This is the central frame piece of a 450 g two-wheel classroom robot, 3,000 a year, measured from the wheel axle and the centre plane. Two gear motors, 22.4 mm high, lie along a line rising forward at 45° from the axle, with inner faces 11.7 mm either side of centre and M3 screws 20.6 mm along the line, 8.75 mm above and below it; a circuit board's four M3 standoffs seat 15.5 mm above that line, at −13.7 and 45.2 mm along and ±26.7 mm across, with a battery pad 30 × 20 mm centred at 2.5 mm. A level seat 46.5 mm above the axle takes M3 screws at ±7.7 mm, 59.2 mm ahead for the arm unit's threaded hangers and 50.7 mm ahead for the head; cables rise just behind the head, whose top, 100 mm up and 56 mm ahead, may take 10 N any way.

Motors, board and head need faces in three directions, so I fold one 2 mm sheet of 5052-H32: a sloping plate, a level deck and two tabs between the motors. It is cut by laser; the deck is bent on the brake and the tabs over a mandrel, because they stand too close together for a normal tool. The threads are cut after bending, with four turns of M3 each.

The slope's underside sits 13.5 mm from the motor line, 2.3 mm clear of the gearboxes. Each tab is 10 mm wide, with 2 mm of relief on both sides. That leaves a neck 12.4 mm wide, the weakest section. A 10 N push at the head has a lever of up to 86 mm to it: 860 N mm over 8.3 mm³ is 104 MPa, a little over half of yield.

The deck has a 13.5 mm long window for the cables and tapers to 14 mm at the nose. The arm unit's holes are clear, since its hangers carry the thread; the head's are tapped.

The part in CadQuery (millimetres):

```python
"""Chassis, built with its slope laid flat.

x runs across from the centre plane, y forward up the slope from abreast of the axle, and z = 0 is the slope's underside, 13.5 mm above the motor line.
The DECK and WINDOW lengths count level from the axle, minus ahead.
"""

import math
import cadquery as cq

LEFT, RIGHT = -1, 1
SIDES = (LEFT, RIGHT)
SHEET, BEND_R = 2, 2
M3 = 3
M3_CLEAR = 3.4
MOTOR_HOLE = 20.6
MOTOR_HOLE_PITCH = 17.5
SLOPE, REAR_UNDER, REAR_LOW, CHASSIS_HALF = 45, 13.5, -17.5, 30
DECK_TOP, DECK_NOSE, DECK_NOSE_HALF, DECK_SHOULDER = 46.5, -69, 7, -44.5
DECK_HOLE_Y, DECK_FRONT_X, DECK_REAR_X = 7.7, -59.2, -50.7
WINDOW_FRONT, WINDOW_REAR, WINDOW_FRONT_HALF, WINDOW_REAR_HALF = -43.5, -30, 16, 17.5
TAB_OUT, TAB_W, TAB_DEEP, TAB_RELIEF = 11.7, 10, 26, 2
POST_Y, POST_UP = 26.7, (-13.7, 45.2)


def sin(degrees):
    return math.sin(math.radians(degrees))


def cos(degrees):
    return math.cos(math.radians(degrees))


def tan(degrees):
    return math.tan(math.radians(degrees))


def on_motor(along, across=0):
    return (-along * cos(SLOPE) + across * sin(SLOPE), along * sin(SLOPE) + across * cos(SLOPE))


REAR_TOP = REAR_UNDER + SHEET
RIDGE_UP = (DECK_TOP - REAR_TOP * cos(SLOPE)) / sin(SLOPE)
RIDGE_X = on_motor(RIDGE_UP, REAR_TOP)[0]
TAB_ROOT = TAB_OUT - BEND_R - SHEET
POSTS = [(s * POST_Y, up) for up in POST_UP for s in SIDES]

# The deck's top face, from the sharp ridge forward
DECK = cq.Plane(origin=(0, RIDGE_UP, SHEET), xDir=(1, 0, 0), normal=(0, sin(SLOPE), cos(SLOPE)))
ACROSS_DECK = cq.selectors.ParallelDirSelector(DECK.zDir)


def on_deck(x, y):
    return (y, RIDGE_X - x)


# Slope and deck, bent at the ridge
length = RIDGE_X - DECK_NOSE
nose_y, nose_z = RIDGE_UP + length * cos(SLOPE), SHEET - length * sin(SLOPE)
under_ridge = RIDGE_UP - SHEET * tan(SLOPE / 2)
body = (
    cq.Workplane("YZ")
    .polyline([
        (REAR_LOW, 0), (under_ridge, 0),
        (nose_y - SHEET * sin(SLOPE), nose_z - SHEET * cos(SLOPE)),
        (nose_y, nose_z), (RIDGE_UP, SHEET), (REAR_LOW, SHEET),
    ])
    .close()
    .extrude(CHASSIS_HALF, both=True)
    .edges(cq.selectors.NearestToPointSelector((0, RIDGE_UP, SHEET))).fillet(BEND_R + SHEET)
    .edges(cq.selectors.NearestToPointSelector((0, under_ridge, 0))).fillet(BEND_R)
)

# Tapered nose
for s in SIDES:
    corner = (
        cq.Workplane(DECK)
        .polyline([
            on_deck(DECK_SHOULDER, s * CHASSIS_HALF),
            on_deck(DECK_NOSE, s * CHASSIS_HALF),
            on_deck(DECK_NOSE, s * DECK_NOSE_HALF),
        ])
        .close()
        .extrude(2 * SHEET, both=True)
    )
    body = body.cut(corner)
body = body.edges(ACROSS_DECK).fillet(3)

# Notches around the motor tabs
relief = TAB_ROOT - 1.5
notches = (
    cq.Workplane("XY")
    .pushPoints([(s * (CHASSIS_HALF + relief) / 2, MOTOR_HOLE) for s in SIDES])
    .rect(CHASSIS_HALF - relief, TAB_W + 2 * TAB_RELIEF)
    .extrude(SHEET)
)
body = (
    body.cut(notches)
    .edges("|Z").filter(lambda e: abs(e.Center().x) > CHASSIS_HALF - 0.01 and e.Center().y > 0).fillet(5)
    .edges("|Z and <Y").fillet(3)
)

# Motor tabs, bent down from the slope
inside = (
    cq.Workplane("XY", origin=(0, MOTOR_HOLE, -TAB_DEEP))
    .box(2 * (TAB_OUT - SHEET), TAB_W, TAB_DEEP, centered=(True, True, False))
    .edges("|Y and >Z").fillet(BEND_R)
)
tabs = (
    cq.Workplane("XY", origin=(0, MOTOR_HOLE, -TAB_DEEP))
    .box(2 * TAB_OUT, TAB_W, TAB_DEEP + SHEET, centered=(True, True, False))
    .edges("|Y and >Z").fillet(BEND_R + SHEET)
    .cut(inside)
    .edges("|X and <Z").fillet(2)
)
body = (
    body.union(tabs)
    .edges("|Z").filter(lambda e: abs(abs(e.Center().x) - relief) < 0.01).fillet(0.8)
)

# Window
window = (
    cq.Workplane(DECK)
    .polyline([
        on_deck(WINDOW_REAR, WINDOW_REAR_HALF), on_deck(WINDOW_FRONT, WINDOW_FRONT_HALF),
        on_deck(WINDOW_FRONT, -WINDOW_FRONT_HALF), on_deck(WINDOW_REAR, -WINDOW_REAR_HALF),
    ])
    .close()
    .extrude(2 * SHEET, both=True)
    .edges(ACROSS_DECK).fillet(2.5)
)
body = body.cut(window)

# Holes
post_holes = cq.Workplane("XY").pushPoints(POSTS).circle(M3 / 2).extrude(SHEET)
head_holes = (
    cq.Workplane(DECK)
    .pushPoints([on_deck(DECK_REAR_X, s * DECK_HOLE_Y) for s in SIDES])
    .circle(M3 / 2)
    .extrude(2 * SHEET, both=True)
)
front_holes = (
    cq.Workplane(DECK)
    .pushPoints([on_deck(DECK_FRONT_X, s * DECK_HOLE_Y) for s in SIDES])
    .circle(M3_CLEAR / 2)
    .extrude(2 * SHEET, both=True)
)
motor_holes = (
    cq.Workplane("YZ")
    .pushPoints([(MOTOR_HOLE, -REAR_UNDER + k * MOTOR_HOLE_PITCH / 2) for k in SIDES])
    .circle(M3 / 2)
    .extrude(TAB_OUT + 1, both=True)
)

result = body.cut(post_holes).cut(head_holes).cut(front_holes).cut(motor_holes)
```
